- Drives the tool flange of a robot's wrist: it sits on a servo motor's shaft and turns a larger spur gear.
- Datum: the motor's mounting face, with distances along the shaft.
- Shaft: 19 mm, ending at 37 mm, with a 6 mm wide key that stands out 2.5 mm.
- Mating gear: module 1.5, 62 teeth, 20°, 16 mm wide, from 21 to 37 mm. Its axis is 76.5 mm away.
- The part goes in with the motor, through a round room of 67 mm whose floor is at 43 mm.
- Torque: 5 N m at peak; up to about 4,200 rpm, both ways.
- Runs in grease. It must not creep along the shaft.
- 150 a year.

Centre distance and module fix the tooth count: 2 × 76.5/1.5 - 62 = 40. That makes the pinion 63 mm over its teeth, so it passes the 67 mm room with 2 mm all round.

The teeth are lightly loaded. At 5 N m the force is 5/0.03 = 167 N, and bending about 167/(16 × 1.5 × 0.39) = 18 MPa. C45 bar, turned, hobbed and broached, is ample.

The toothed part is 16 mm wide, like its mate, and ends level with the shaft. A hub 40 mm across and 12 mm long lies on the motor's side. It holds an M6 set screw that presses on the key and stops the pinion from creeping. Above the keyway the hub still has 7.7 mm of steel for that thread. Putting the screw there keeps it out of the teeth.

CAD program (CadQuery, mm):

```python
"""Flange pinion. z = 0 is the end of the teeth on the motor's side, 21 mm from the motor's mounting face; z points away from the motor."""

import math
import cadquery as cq

LEAD_IN = 0.5
KEY = (6, 2.5)  # width and how far it stands out: DIN 6885
KEY_ROOM = 0.3  # over the key
FLANGE_GEARS = dict(module=1.5, pinion=40, face=16)


def polar(radius, angle):
    return radius * math.cos(math.radians(angle)), radius * math.sin(math.radians(angle))


BACKLASH = 0.1


def teeth_outline(module, teeth):
    """Involute teeth of 20 degrees, one of them on +x."""
    pitch = module * teeth / 2
    base, root, tip = pitch * math.cos(math.radians(20)), pitch - 1.25 * module, pitch + module

    def involute(r):
        angle = math.acos(min(base / r, 1))
        return math.tan(angle) - angle

    def at(r, way, k):
        half = math.degrees((math.pi * module / 2 - BACKLASH) / (2 * pitch) + involute(pitch) - involute(r))
        return polar(r, 360 * k / teeth + way * half)

    outline = cq.Workplane("XY").moveTo(*at(root, -1, 0))
    for k in range(teeth):
        outline = (
            outline.threePointArc(at(pitch, -1, k), at(tip, -1, k))
            .lineTo(*at(tip, 1, k))
            .threePointArc(at(pitch, 1, k), at(root, 1, k))
        )
        if k < teeth - 1:
            outline = outline.lineTo(*at(root, -1, k + 1))
    return outline.close()


# bore, hub diameter and length, set screw; the hub lies below z = 0
bore, hub, hub_l, screw = 19, 40, 12, 6
face = FLANGE_GEARS["face"]
r = bore / 2

wheel = teeth_outline(FLANGE_GEARS["module"], FLANGE_GEARS["pinion"]).extrude(face)
wheel = wheel.union(cq.Workplane("XY").circle(hub / 2).extrude(-hub_l))

shaft = (
    cq.Workplane("XZ")
    .polyline([
        (0, -hub_l),
        (r + LEAD_IN, -hub_l),
        (r, LEAD_IN - hub_l),
        (r, face - LEAD_IN),
        (r + LEAD_IN, face),
        (0, face),
    ])
    .close()
    .revolve(360, (0, 0, 0), (0, 1, 0))
)

width, proud = KEY
keyway = (
    cq.Workplane("XY", origin=(0, 0, -hub_l))
    .box(r + proud + KEY_ROOM, width + 0.02, hub_l + face, centered=(False, True, False))
)

set_screw = cq.Workplane("YZ", origin=(0, 0, -hub_l / 2)).circle(screw / 2).extrude(hub)

result = wheel.cut(shaft).cut(keyway).cut(set_screw)
```
